Granite grinds along the side walls of a jaw crusher's chamber. This liner protects the lower part of the drive-side wall. Positions are in mm from its lowest bolt, forward and up.

- The walls stand 1330 mm apart, and 1250 mm must stay clear between the linings.
- The wall has holes for M30 bolts at (0, 0), (-174, 546) and (94, 563). Their square heads, 50 mm wide and 15 mm high, lie on the chamber side, must not turn, and must be out of the rock's way.
- In front, the fixed jaw's edge runs from (278, -284) to (389, 770).
- Above, the next liner's edge runs from (-412, 720) to (384, 771).
- Rock reaches back to a line from (-162, -285) to (-411, 715).
- Rock presses it against the wall at up to 1.5 MPa.
- It is changed on site with a 1.5 t hoist.
- 24 a year.

Rock both strikes and scours this liner, which suits manganese steel: its surface hardens under blows while the core stays tough. It is sand-cast and quenched by the foundry. The steel is slow to machine, so the holes and pockets are cast in, and only the back is milled, to lie flat on the wall.

The chamber's width leaves (1330 - 1250) / 2 = 40 mm, and the liner uses all of it. Its four-sided outline stays about 5 mm short of the fixed jaw and of the liner above, because cast edges vary.

Each bolt head sits in a pocket of 56 x 80 mm. The 56 mm keeps the 50 mm square from turning. The pocket's floor is 15 mm from the back, which puts the head 10 mm under the new wear face.

At 0.63 m² x 40 mm it weighs nearly 200 kg, so a 50 mm hole near the top takes the hoist's sling.

CAD program (FreeCAD, mm):

```python
"""Far lower cheek. x runs forward and z up; the lowest bolt, from which the brief counts, is at x = 1092, z = 665."""

import math
import FreeCAD as App
import Part
from FreeCAD import Vector

CHEEK_BOLTS = [(743, 2205), (1235, 2243), (827, 1668), (1221, 1696), (918, 1211), (1186, 1228), (1092, 665)]
FIXED_AT, FIXED_LEAN = (1525, 1325), 6
DRAFT = 3
CHEEK_T = 40
CHEEK_GRIP = 15
CHEEK_POCKET = (56, 80)
Y = Vector(0, 1, 0)


def swung(point, angle, origin=(0, 0)):
    """A point (x, z) turned from x toward z, then counted from origin."""
    c, s = math.cos(math.radians(angle)), math.sin(math.radians(angle))
    return (origin[0] + point[0] * c - point[1] * s, origin[1] + point[0] * s + point[1] * c)


def spot(point, y=0):
    return Vector(point[0], y, point[1])


def on_fixed(x, z):
    return swung((-x, z), -FIXED_LEAN, FIXED_AT)


def outline(corners, r, y=0, inset=0):
    """A closed wire at y through corners (x, z), counterclockwise, rounded by r and then drawn in by inset."""
    points = [spot(corner, y) for corner in corners]
    outward = [Y.cross(b - a).normalize() for a, b in zip(points, points[1:] + points[:1])]
    arcs = []
    for i, point in enumerate(points):
        before, after = outward[i - 1], outward[i]
        centre = point - (before + after) * (r / (1 + before.dot(after)))
        middle = (before + after).normalize()
        arcs.append([centre + way * (r - inset) for way in (before, middle, after)])
    edges = []
    for arc, following in zip(arcs, arcs[1:] + arcs[:1]):
        edges.append(Part.Arc(*arc).toShape())
        edges.append(Part.LineSegment(arc[2], following[0]).toShape())
    return Part.Wire(edges)


def drafted(corners, r, y, draft):
    """A rounded outline carried CHEEK_T toward -y, its sides leaning in by draft."""
    inset = CHEEK_T * math.tan(math.radians(draft))
    return Part.makeLoft([outline(corners, r, y), outline(corners, r, y - CHEEK_T, inset)], True, True)


def cheek_plate(shape, bolts, sling, s):
    """The back lies on y = 0, against the side plate on side s."""
    cuts = []
    for points, r in ((bolts, 17), ([sling], 25)):
        for p in points:
            cuts.append(Part.makeCone(r, r + 2, CHEEK_T, spot(p), -Y))

    # the bolt's square head locks in it, 10 under the wear face
    w, h = CHEEK_POCKET[0] / 2, CHEEK_POCKET[1] / 2
    pocket = drafted([(-w, -h), (w, -h), (w, h), (-w, h)], 10, -CHEEK_GRIP, -DRAFT / 2)
    floor_edges = [e for e in pocket.Edges if e.CenterOfMass.y > -CHEEK_GRIP - 0.01]
    pocket = pocket.makeFillet(2, floor_edges)
    cuts += [pocket.translated(spot(p)) for p in bolts]

    liner = shape.cut(cuts)
    if s < 0:
        liner = liner.mirror(Vector(0, 0, 0), Y)
    return liner


s = 1

shape = drafted([(930, 380), on_fixed(60, -955), on_fixed(60, 100), (681, 1380)], 10, 0, DRAFT)

result = cheek_plate(shape, CHEEK_BOLTS[4:], (1055, 1335), s)
Part.show(result)
```
